Each powered finger of a hand prosthesis has a motor in its housing. This part closes the housing over the motor's soldered end and lets a technician reach the joints.

Datum: motor axis at the step where the housing is cut open. X points to the fingertip, Z to the back of the finger.

- The housing is open above Z 0 from X 0 to 11.2, where a hinge block 3 mm high begins.
- Housing outline: 16 mm wide behind the step, 17 mm below the opening as far as X 5.3; top at Z 7.5, corner radius 6.
- Motor: 10 mm diameter, ending at X 7; solder tags reach X 8.8.
- Pilot holes of 0.95 mm in the housing at X 2.6, Y ±6.6.
- From X 6 on, the fingertip's cheeks leave 13.1 mm between them.
- A thin elastic cover is stretched over everything, and must not snag.
- No grip load passes through it.
- 450 a year.

The cap is a half shell that sits on the plane of the motor axis, so it lifts straight off and bares the tags. It is printed in PA12 powder and dyed dark grey; it carries no grip load, and printing makes the stepped outside and the bore in one go.

The rear part is 17 mm wide and carries on the outline of the housing beneath it. The front narrows to 12.6 mm to pass between the fingertip's cheeks, and ends at X 11, 0.2 mm short of the hinge block. A 10.3 mm bore clears the motor and runs to X 10, which leaves 1.2 mm beyond the tags and a 1 mm end wall.

Two 1.2 mm tapping screws go down beside the motor. Their heads sit on 1.5 mm of nylon, in pockets that open to the side because the wall there is too narrow to enclose them. The front edge is rounded by 1.2 mm so that the cover slides over it. The shoulder at X 5.3, where the rear part stands 1.1 mm above the front, would catch the cover's mouth as it is pulled on from the fingertip if it were square, so its outer edge is rounded by 1 mm. The housing's shoulder below the cap is square at the same X: its designer is asked to round that edge by 1 mm too, so that the cover meets no bare corner where the two join.

CAD program (FreeCAD, mm):

```python
"""Terminal cap. The brief's datum lies at X 33, Z 12.5 here; the axes point the same way."""

import FreeCAD as App
import Part
from FreeCAD import Vector

FINGER_R = 6
FINGER_PALM = 3
FINGER_TOP = 20
MOTOR_D = 10
MOTOR_Z = 12.5
COLLAR_X, COLLAR_END, COLLAR_W, HEAD_W = 33, 38.3, 17, 12.6
TERMINAL_SCREW, TERMINAL_SEAT, TERMINAL_END = (35.6, 6.6), 14, 43


def across(x, length, width, z0, z1, radius, y=0):
    """A bar along X, its section a rounded rectangle square to X."""
    bar = Part.makeBox(length, width, z1 - z0, Vector(x, y - width / 2, z0))
    along = [e for e in bar.Edges if abs(e.CenterOfMass.x - x - length / 2) < 0.01]
    return bar.makeFillet(radius, along)


def round_end(bar, x, radius):
    """Fillet the edges of the end face at x."""
    return bar.makeFillet(radius, [e for e in bar.Edges if abs(e.CenterOfMass.x - x) < 0.01])


def uprights(points, d, z0, z1):
    """Cylinders along Z."""
    return [Part.makeCylinder(d / 2, abs(z1 - z0), Vector(x, y, min(z0, z1))) for x, y in points]


def slot(x, y, z, spacing, width, height):
    """An upright slot, long in Y, centred on x, y."""
    r = width / 2
    y0, y1 = y - spacing / 2, y + spacing / 2
    a, b = Vector(x - r, y0, z), Vector(x + r, y0, z)
    c, d = Vector(x + r, y1, z), Vector(x - r, y1, z)
    wire = Part.Wire([
        Part.Arc(a, Vector(x, y0 - r, z), b).toShape(),
        Part.LineSegment(b, c).toShape(),
        Part.Arc(c, Vector(x, y1 + r, z), d).toShape(),
        Part.LineSegment(d, a).toShape(),
    ])
    return Part.Face(wire).extrude(Vector(0, 0, height))


def pair(x, y):
    return [(x, -y), (x, y)]


collar = across(COLLAR_X + 0.1, COLLAR_END - COLLAR_X - 0.1, COLLAR_W, FINGER_PALM, FINGER_TOP, FINGER_R)
collar = round_end(collar, COLLAR_END, 1)  # the cover's mouth slides over this shoulder
head = across(COLLAR_END, TERMINAL_END + 1 - COLLAR_END, HEAD_W, 5, FINGER_TOP - 1.1, FINGER_R - 1)
head = round_end(head, TERMINAL_END + 1, 1.2)
cap = collar.fuse(head).removeSplitter()

# keep the half above the motor's axis
cap = cap.cut(Part.makeBox(20, 20, MOTOR_Z, Vector(COLLAR_X, -10, 0)))

motor = Part.makeCylinder(
    MOTOR_D / 2 + 0.15, TERMINAL_END - COLLAR_X, Vector(TERMINAL_END, 0, MOTOR_Z), Vector(-1, 0, 0)
)
cap = cap.cut(motor)
for hole in uprights(pair(*TERMINAL_SCREW), 1.3, MOTOR_Z, FINGER_TOP):
    cap = cap.cut(hole)
for x, y in pair(TERMINAL_SCREW[0], TERMINAL_SCREW[1] + 2):
    cap = cap.cut(slot(x, y, TERMINAL_SEAT, 4, 2.4, 8))

result = cap.removeSplitter()
Part.show(result)
```
